Design the fixed stub axle for a free-running wheel on a tracked robot. It stands out from one side of a 2 mm aluminium wall and has no outer support.

Datum: the wall's outer face. The wall has a 6 mm hole, in one place a 6 mm slot, and a tool can reach it from behind. The wheel brings two ball bearings of 5 mm bore, with outer faces at 22 and 43 mm. Their inner rings are 6.2 mm across, and the shields start at 6.5 mm. The wheel should slide on by hand, keep about 0.25 mm of end play, and come off without disturbing the axle.

In the worst case the wheel carries 35 N of weight at 32.5 mm out, with 28 N of side force on the ground 32.5 mm below the axle. At the slot, the track also pulls level with 62 N, 32.5 mm out. Indoor use. 8,000 a year.

The loads add up to 2.9 N m at the wall, so the foot must be broad and firmly clamped. I start from 12 mm hexagon bar in free-cutting stainless 303. The hexagon gives both the foot and a grip for a spanner while an M4 screw is tightened from behind. At about 2.5 kN of clamping, the foot tips only at 15 N m. The screw needs a washer behind the wall, because its 7 mm head laps the 6 mm hole by only 0.5 mm all round, and would sink into the aluminium at some 245 MPa. A 9 mm washer does at a hole; the slot takes a hardened one, 18 mm across and 2 mm thick.

A 5.9 mm spigot, 1.7 mm long, locates it in the hole or slot without reaching through the 2 mm wall.

The hexagon ends at 18 mm. A 6.2 mm shoulder runs on to 22 mm and touches only the bearing's inner ring. The journal is 4.984 mm in diameter, for a sliding fit. At its root it sees about 120 MPa. It is 21.25 mm long, 0.25 mm more than the bearings span, so a washer and an M3 screw seat on its end and leave the end play. Journal and shoulder are turned in one chucking.

CAD program (CadQuery, mm):

```python
"""Wheel axle. A spigot that stands in the beam, a hexagon stand-off, which a spanner holds, and the journal for both bearings."""

import math
import cadquery as cq

LEAD_IN = 0.3
THREAD_PITCH = {3: 0.5, 4: 0.7}  # M3, M4
DRILL_POINT = 118
FRAME_W = 186
BEAM_Y = FRAME_W / 2
WHEEL_Y = 115
DISC_T = 2
WHEEL_GAP = 17
WHEEL_W = WHEEL_GAP + 2 * DISC_T
INNER_RING_D = 6.2
AXLE_AF, SHOULDER_L = 12, 4  # under the axle screw's 2.5 kN, its foot bears 15 N m before it tips
AXLE_SPIGOT_D, AXLE_SPIGOT_L = 5.9, 1.7
JOURNAL_D = 4.984  # 5 f7: the inner rings slide on by hand
END_PLAY = 0.25  # the end screw seats on the journal, and puts no load on the balls
STAND_OFF_L = WHEEL_Y - BEAM_Y
JOURNAL_L = WHEEL_W + END_PLAY
AXLE_L = STAND_OFF_L + JOURNAL_L
AXLE_TAP_L, AXLE_DRILL_L, END_TAP_L, END_DRILL_L = 10, 12, 7.5, 9


def drilled_hole(d, deep, core_d, core_deep):
    """What a blind hole takes out below z = 0: its lead-in, d as far as it is tapped or reamed, then the drill's core and point."""
    point = core_d / 2 / math.tan(math.radians(DRILL_POINT / 2))
    return (
        cq.Workplane("XZ")
        .polyline([(0, 0), (0, -core_deep - point), (core_d / 2, -core_deep), (core_d / 2, -deep), (d / 2, -deep), (d / 2, -LEAD_IN), (d / 2 + LEAD_IN, 0)])
        .close()
        .revolve(360, (0, 0, 0), (0, 1, 0))
    )


def tapped_hole(d, deep, core_deep):
    return drilled_hole(d, deep, d - THREAD_PITCH[d], core_deep)


foot_hole, end_hole = tapped_hole(4, AXLE_TAP_L, AXLE_DRILL_L), tapped_hole(3, END_TAP_L, END_DRILL_L)
axle = (
    cq.Workplane("XY")
    .polygon(6, AXLE_AF / math.cos(math.pi / 6))
    .extrude(STAND_OFF_L - SHOULDER_L)
    .faces("<Z")
    .workplane()
    .circle(AXLE_SPIGOT_D / 2)
    .extrude(AXLE_SPIGOT_L)
    .faces(">Z")
    .workplane()
    .circle(INNER_RING_D / 2)  # bears on the inner ring only
    .extrude(SHOULDER_L)
    .faces(">Z")
    .workplane()
    .circle(JOURNAL_D / 2)
    .extrude(JOURNAL_L)
    .faces("<Z or >Z")
    .edges()
    .chamfer(LEAD_IN)
    .cut(foot_hole.rotate((0, 0, 0), (1, 0, 0), 180).translate((0, 0, -AXLE_SPIGOT_L)))
    .cut(end_hole.translate((0, 0, AXLE_L)))
)

result = axle
```
